The first gear on a small drive motor for a classroom robot. It presses onto a plain 2.3 mm steel shaft and drives a moulded acetal wheel: module 0.5, 53 teeth, 20 degree pressure angle, profile shift −0.4, face 3.4 mm wide, centre 15.75 mm from the shaft. The stage must reduce 5.3 to 1.

The motor runs at about 7,800 rpm and gives 7 mN m, or 21 mN m at its current limit, in both directions. The gear runs in grease inside a closed case, with 5 mm of length between the motor's boss and the lid. Noise matters, since several robots share a room. We fit 30,000 a year.

A ratio of 5.3 against 53 teeth means ten teeth. Ten standard teeth would be undercut at the root, so the profile is shifted by 0.4, just what the wheel's −0.4 balances at the standard centre distance. The shift also raises the root circle to 4.15 mm, which leaves 0.93 mm of metal round the bore.

At the current limit a tooth carries 21/2.5 = 8.4 N, little for metal. Free-cutting brass turns and hobs quickly and runs well against acetal. The blank is turned and reamed from bar in one chucking, then hobbed on an arbor through its bore, so bore and teeth run true, which keeps the mesh quiet.

The bore is 2.28 mm, a 0.02 mm press on the shaft, with a small countersink at one end to start it straight. At 4 mm long, the pinion overlaps the wheel's face by 0.3 mm at each side, so small errors in pressing depth cost no tooth width.

The part in CadQuery (millimetres):

```python
"""Pinion."""

import cadquery as cq
from math import acos, cos, degrees, pi, radians, sin, tan

MODULE, COUNT, SHIFT = 0.5, 10, 0.4
BACKLASH = 0.07  # in modules, off each tooth
PINION_L = 4
PINION_BORE = 2.28
PINION_MOUTH = 2.8


def polar(r, angle):
    return r * cos(radians(angle)), r * sin(radians(angle))


def involute(a):
    return tan(a) - a


def teeth(module, count, shift):
    """Involute spur teeth, 20 degrees, one of them on +x."""
    pitch, pressure = module * count / 2, radians(20)
    base, tip, root = pitch * cos(pressure), pitch + module * (1 + shift), pitch - module * (1.25 - shift)
    middle = (base + tip) / 2
    step = 360 / count

    def half(r):
        thickness = (pi / 2 + 2 * shift * tan(pressure) - BACKLASH) / count
        return degrees(thickness + involute(pressure) - involute(acos(min(base / r, 1))))

    outline = cq.Workplane("XY").moveTo(*polar(root, -half(base)))
    for k in range(count):
        a = k * step
        outline = (
            outline.lineTo(*polar(base, a - half(base)))
            .threePointArc(polar(middle, a - half(middle)), polar(tip, a - half(tip)))
            .lineTo(*polar(tip, a + half(tip)))
            .threePointArc(polar(middle, a + half(middle)), polar(base, a + half(base)))
            .lineTo(*polar(root, a + half(base)))
            .lineTo(*polar(root, a + step - half(base)))
        )
    return outline.close()


result = (
    teeth(MODULE, COUNT, SHIFT)
    .extrude(PINION_L)
    .faces("<Z")
    .workplane(origin=(0, 0, 0))
    .cskHole(PINION_BORE, PINION_MOUTH, 90)
)
```
